The middle piece of a pocket camera's body, 62.5x41 mm outside with 3 mm corners, joins a front cover at z=1.9 to a rear bezel at z=19.55 (x right, y up from the centre seen from behind, z rearward). Hooks 3.5 wide, barbed 0.45 outward, catch at z=6.5 for the cover, at (6.6,19), (29.75,-4.8), (-25,-19) and (-29.75,1.5), and at z=14.2 for the bezel, at (25.6,19), (-11.5,19), (29.75,-10.3), (-14,-19) and (-29.75,6.8); the core's board seats at z=16.4 under 1.6 mm screws at (27.4,±14.9), (-22.5,16.6) and (-19.5,-16.6). Its walls serve 12x9.5 buttons at (16,20.5,10.6) and (31.25,5,10.6), an 8x10 speaker at (-2,20.5,8.15), a microphone at (-31.25,13,10.6), a 13.8x10 port cover at (-31.25,-9.85,8.4) with a 1.1 tether at (-31.25,-4.35,4.45) and a 12.35x6.5 plug at z=9.2, and a 34.3x12.1 base door centred at z=9.35 on a 1x16 pin at (-8.5,-19), which a knock loads with 23 N; the door's latch bolt, 5.7 wide, hooks 0.8 behind the base wall at the opening's end, x=26, and a microSD card, 11 wide at x=3.7 and z=14.8, is pushed in and drawn out by finger through the opening; we need 100,000 a year.

Openings on all four sides and catches inside suit a moulding, in PC-ABS for toughness in knocks. The wall is 1.5 mm at the board's seat and thins to 1.37 at the front rim, from 0.5° of draft.

The inside parts at z=16.4, where four 1.4 mm lugs take the screws. Core and cavity pull away to front and rear. Each hook catch is therefore the end of a groove that runs out to the far rim, so no slide is needed inside. The grooves leave about 0.9 mm of wall. Four outer slides form the sides and their holes.

The port cover sits in a recess 0.7 deep with a nail notch. The opening behind it, 12.9x7.1, clears the plug by at least 0.27 per side. Button holes are 0.15 larger all round. Five 0.7 mm holes serve the microphone and three slots the speaker. The pin runs in 1.1 mm bores through two bosses, tied to the base wall by a rib.

The part in CadQuery (millimetres):

```python
"""Shell."""

from math import radians, tan
import cadquery as cq

HEIGHT = 41
CORNER = 3
WIDTH = 62.5
FRONT_SEAM = 1.9
REAR_SEAM = 19.55
WALL = 1.5
FACE = 1.2
DRAFT = 0.5
PCB = 0.8
INNER_X, INNER_Y = WIDTH / 2 - WALL, HEIGHT / 2 - WALL
SLOPE = tan(radians(DRAFT))
PORT_Y, PORT_Z, PORT_SIZE, PORT_R, NAIL = -9.85, 8.4, (13.8, 10), 1, (0.8, 8)
PORT_LIP, OPENING, USB_Z = 0.7, (12.9, 7.1), 9.2  # clears a 12.35 x 6.5 USB-C plug body
TETHER_AT = (5.5, -3.95)
TETHER_D = 1.1
MIC_Y, MIC_Z, MIC_HOLE, MIC_PITCH = 13, 10.6, 0.7, 1.35
SPEAKER_X = -2
SPEAKER_Z = 8.15
SPEAKER = (8, 10, 2.5)
GRILLE_PITCH = 2.2
BUTTON_Z = 10.6
CAP_W = 9.5
SHUTTER_X = 16
POWER_Y = 5
CAP_L = 12
CAP_R = 2
PLATE_Z = (2.2, 3.1)
BOARD_Z = 15.6
LUG_T = 1.4
LUG_Z = BOARD_Z + PCB
CLEAR = 1.9
EAR = 2.2
RIGHT_POSTS, LEFT_POSTS = [(27.4, -14.9), (27.4, 14.9)], [(-22.5, 16.6), (-19.5, -16.6)]
CORE_SCREWS = RIGHT_POSTS + LEFT_POSTS
CARD_AT, CARD_SOCKET = (3.7, -9.1), (13.85, 15.95, 1.68)  # a card ends 1.8 inside when locked, 2.2 outside when ejected
FRONT_HOOKS = [(6.6, INNER_Y, 90), (INNER_X, -4.8, 0), (-25, -INNER_Y, 270), (-INNER_X, 1.5, 180)]
RIGHT_HOOK, LEFT_HOOK = -10.3, 6.8
REAR_HOOKS = [(25.6, INNER_Y, 90), (-11.5, INNER_Y, 90), (INNER_X, RIGHT_HOOK, 0), (-14, -INNER_Y, 270), (-INNER_X, LEFT_HOOK, 180)]
HOOK_W = 3.5
BARB = 0.45
FRONT_CATCH = 6.5
REAR_CATCH = 14.2
HINGE_X = -8.5
KNUCKLE = 1.5
PIN_BORE = 1.1
PIN_L = 16
HINGE_Y = KNUCKLE - HEIGHT / 2
DOOR_L, DOOR_GAP, DOOR_Z = 34.3, 0.2, (PLATE_Z[1], BOARD_Z)
CHANNEL = 5.9
KNUCKLE_W = CHANNEL + 2 * FACE
KNUCKLE_Z = (sum(DOOR_Z) - KNUCKLE_W) / 2 - DOOR_GAP, (sum(DOOR_Z) + KNUCKLE_W) / 2 + DOOR_GAP
PORT = cq.Plane((-WIDTH / 2, PORT_Y, PORT_Z), (0, 1, 0), (1, 0, 0))
MIC = cq.Plane((-WIDTH / 2, MIC_Y, MIC_Z), (0, 1, 0), (1, 0, 0))
GRILLE = cq.Plane((SPEAKER_X, HEIGHT / 2, SPEAKER_Z), (1, 0, 0), (0, 1, 0))
SHUTTER = cq.Plane((SHUTTER_X, HEIGHT / 2, BUTTON_Z), (1, 0, 0), (0, 1, 0))
POWER = cq.Plane((WIDTH / 2, POWER_Y, BUTTON_Z), (0, -1, 0), (1, 0, 0))


def span(middle, size):
    return middle - size / 2, middle + size / 2


def rounded(width, height, r):
    """A rectangle with corner radius r."""
    return cq.Sketch().rect(width, height).vertices().fillet(r)


def prism(xs, ys, zs, r=0, taper=0):
    """A block, or pocket, between the given limits, with corner radius r."""
    size = abs(xs[1] - xs[0]), abs(ys[1] - ys[0])
    outline = rounded(*size, r) if r else cq.Sketch().rect(*size)
    return (
        cq.Workplane("XY", origin=(sum(xs) / 2, sum(ys) / 2, zs[0]))
        .placeSketch(outline)
        .extrude(zs[1] - zs[0], taper=taper)
    )


def post(place, d, zs):
    """A round post, or hole."""
    return cq.Workplane("XY", origin=(*place, zs[0])).circle(d / 2).extrude(zs[1] - zs[0])


def inset(by, zs, taper=0):
    """The body's outline, set in all round."""
    return prism(span(0, WIDTH - 2 * by), span(0, HEIGHT - 2 * by), zs, CORNER - by, taper)


def groove(catch, rim):
    """A groove in the inner wall, widening toward the far rim, whose end is a hook's catch."""
    length = abs(rim - catch)
    depth, half = BARB + 0.03, (HOOK_W + 0.3) / 2
    flare = length * tan(radians(3))
    side = (
        cq.Workplane("XZ")
        .polyline([(-0.5, catch), (depth, catch), (depth + length * SLOPE, rim), (-0.5, rim)])
        .close()
        .extrude(HOOK_W, both=True)
    )
    front = (
        cq.Workplane("YZ")
        .polyline([(-half, catch), (half, catch), (half + flare, rim), (-half - flare, rim)])
        .close()
        .extrude(1, both=True)
    )
    return side.intersect(front)


def shell_room(rim):
    """The shell's inside from one rim to the lugs."""
    return inset(WALL - abs(LUG_Z - rim) * SLOPE, (rim, LUG_Z), DRAFT)


def gasket_ramp():
    """Leads the speaker's gasket in under the top wall."""
    return (
        cq.Workplane("YZ", origin=(SPEAKER_X, 0, 0))
        .polyline([(INNER_Y, FRONT_SEAM), (INNER_Y + 0.6, FRONT_SEAM), (INNER_Y, PLATE_Z[1] + 0.3)])
        .close()
        .extrude(SPEAKER[0] / 2 + 0.5, both=True)
    )


shell = (
    inset(0, (FRONT_SEAM, REAR_SEAM))
    .cut(shell_room(FRONT_SEAM))
    .cut(shell_room(REAR_SEAM))
    .cut(gasket_ramp())
)
for hooks, catch, rim in ((FRONT_HOOKS, FRONT_CATCH, REAR_SEAM), (REAR_HOOKS, REAR_CATCH, FRONT_SEAM)):
    channel = groove(catch, rim)
    for x, y, angle in hooks:
        shell = shell.cut(channel.rotate((0, 0, 0), (0, 0, 1), angle).translate((x, y, 0)))

# lugs for the core
lugs = (
    cq.Sketch()
    .push([(x + 0.5, y) for x, y in RIGHT_POSTS])
    .rect(2 * EAR + 1, 2 * EAR)
    .reset()
    .push([(x, y + (0.5 if y > 0 else -0.5)) for x, y in LEFT_POSTS])
    .rect(2 * EAR, 2 * EAR + 1)
    .reset()
    .vertices()
    .fillet(0.6)
    .reset()
    .push(CORE_SCREWS)
    .circle(CLEAR / 2, mode="s")
    .reset()
)
shell = shell.union(cq.Workplane("XY", origin=(0, 0, LUG_Z)).placeSketch(lugs).extrude(LUG_T))

# door opening, hinge lugs and the rib that ties them to the wall
for end in (FRONT_SEAM, FRONT_SEAM + PIN_L):
    shell = shell.union(
        prism((HINGE_X - KNUCKLE - DOOR_GAP - FACE, HINGE_X), (HINGE_Y - 0.8, HINGE_Y + 1), (LUG_Z, end), taper=DRAFT)
    )
shell = shell.cut(prism((HINGE_X, HINGE_X + DOOR_L + DOOR_GAP), (-HEIGHT / 2, -INNER_Y + 0.5), DOOR_Z))
shell = shell.cut(prism(span(HINGE_X, 2 * (KNUCKLE + DOOR_GAP)), (-HEIGHT / 2, HINGE_Y + KNUCKLE), KNUCKLE_Z))
for zs in ((FRONT_SEAM, KNUCKLE_Z[0]), (KNUCKLE_Z[1], FRONT_SEAM + PIN_L)):
    shell = shell.union(post((HINGE_X, HINGE_Y), 2 * KNUCKLE - 0.3, zs))
shell = shell.cut(post((HINGE_X, HINGE_Y), PIN_BORE, (FRONT_SEAM, REAR_SEAM)))

# finger scallop behind the card
shell = shell.cut(
    cq.Workplane("YZ", origin=(CARD_AT[0], -HEIGHT / 2, DOOR_Z[1]))
    .polyline([(0, 0), (0.9, 0), (0, 2.4)])
    .close()
    .extrude(CARD_SOCKET[0] / 2, both=True)
)

# port recess with its nail notch, opening and tether hole
recess = rounded(PORT_SIZE[0] + 0.15, PORT_SIZE[1] + 0.15, PORT_R + 0.075)
notch = rounded(2 * NAIL[0], NAIL[1], 0.5)
shell = (
    shell.cut(cq.Workplane(PORT).placeSketch(recess).extrude(PORT_LIP))
    .cut(cq.Workplane(PORT).center(-PORT_SIZE[0] / 2, 0).placeSketch(notch).extrude(PORT_LIP))
    .cut(
        cq.Workplane(PORT)
        .center(0, USB_Z - PORT_Z)
        .placeSketch(rounded(*OPENING, PORT_R))
        .extrude(WALL + 0.2)
    )
    .cut(cq.Workplane(PORT).pushPoints([TETHER_AT]).circle(TETHER_D / 2 + 0.1).extrude(WALL + 0.2))
)
shell = shell.cut(
    cq.Workplane(MIC)
    .pushPoints([(0, 0), (MIC_PITCH, 0), (0, MIC_PITCH), (-MIC_PITCH, 0), (0, -MIC_PITCH)])
    .circle(MIC_HOLE / 2)
    .extrude(WALL + 0.2)
)
for plane in (SHUTTER, POWER):
    cap = rounded(CAP_L + 0.3, CAP_W + 0.3, CAP_R + 0.15)
    shell = shell.cut(cq.Workplane(plane).placeSketch(cap).extrude(-WALL - 0.2))
shell = shell.cut(cq.Workplane(GRILLE).rarray(GRILLE_PITCH, 1, 3, 1).slot2D(5, 1, 90).extrude(-WALL - 0.2))

result = shell
```
